- A wedge between two drives spreads them to tighten a rubber track. This bar passes the wedge's push to one drive; an identical bar, turned over, faces it.
- Datum: midway between the drives, in the track's middle; x toward this bar's drive, y outward.
- Two side plates, inner faces 155 mm apart, each with a countersunk M6 hole at x = 38 on the bar's axis.
- Wedge: 12 mm thick, 24 long, 49 wide at its middle, each flank sloping 1:8 and wider outward. It moves 8 mm either way along y.
- Push: 1,300 N at most.
- With the wedge out, the drives close by 38 mm and the bars must not touch.
- Splashed with dirty water. Yearly need: 4,000.

Two jobs meet here: a beam across 155 mm, and a ramp that matches the wedge. Cutting both from one 12 mm S355 plate by laser saves a welded ramp. The ends are then milled to length, since they also space the side plates.

The beam is 16 mm deep, and the 1:8 ramp rises a further 8 mm. At the middle the depth is 21.5 mm. The push bends it with 1,300 × 155 / 4 = 50 N·m, which gives about 54 MPa.

The ramp runs from y = 44 to a crest at y = −20, just where the wedge's narrow end stops at full travel. The crest stands at x = 22, so two bars are 44 mm apart there and still have 6 mm when the drives close.

Each end has an M6 thread 15 mm deep at half thickness, so the bar fits either way up. It is zinc-plated.

The model, in build123d:

```python
"""Jack bar. The origin lies on the bar's axis, at x = 38 from the brief's datum, and on its lower face; x and y point as in the brief."""

import functools
from build123d import *

TRACK_X = 140
SPINE_X, PLATE_T = 57.5, 5
INNER_X, OUTER_X = SPINE_X + PLATE_T, 2 * TRACK_X - SPINE_X - PLATE_T  # the plates' faces toward the track
TIE_L = OUTER_X - INNER_X
TENSION_PLAY = 1
JACK_U = 38
JACK_BAR = 16
JACK_T = 12
WEDGE_W, WEDGE_L, WEDGE_SLOPE = 49, 24, 1 / 8  # its width in the track's middle; too flat to slip back
TAP_DRILL = {3: 2.5, 4: 3.3, 5: 4.2, 6: 5, 8: 6.8}
TIE_THREAD = 15


def turned(outline):
    """A solid of revolution about Z from (radius, height) corners."""
    with BuildPart() as body:
        with BuildSketch(Plane.XZ):
            Polygon(*outline, align=None)
        revolve(axis=Axis.Z)
    return body.part


@functools.cache
def tapped(size, depth):
    """A blind tapped hole down from z = 0, drilled 4 deeper than its thread."""
    core = TAP_DRILL[size] / 2
    return turned([(0, 0), (size / 2, 0), (size / 2, -depth), (core, -depth), (core, -depth - 4), (0, -depth - 4 - 0.6 * core)])


BAR_ENDS = (Pos(0, 0, TIE_L / 2), Pos(0, 0, -TIE_L / 2) * Rot(180, 0, 0))


def jack_bar_outline(length=TIE_L):
    """Y points out of the track. The wedge's ramp stands on the side toward the other drive."""
    half, end = JACK_BAR / 2, length / 2
    foot, crest = (JACK_U - half - WEDGE_W / 2) / WEDGE_SLOPE, -WEDGE_L / 2 - TENSION_PLAY / WEDGE_SLOPE
    with BuildSketch() as outline:
        Polygon((half, -end), (half, end), (-half, end), (-half, foot), (WEDGE_W / 2 + crest * WEDGE_SLOPE - JACK_U, crest), (-half, -foot), (-half, -end), align=None)
    return outline.sketch


outline, hole = jack_bar_outline(), tapped(6, TIE_THREAD)
with BuildPart() as bar:
    extrude(outline, amount=JACK_T)
    with Locations([Pos(0, 0, JACK_T / 2) * Rot(90, 0, 0) * end for end in BAR_ENDS]):
        add(hole, mode=Mode.SUBTRACT)

result = bar.part
```
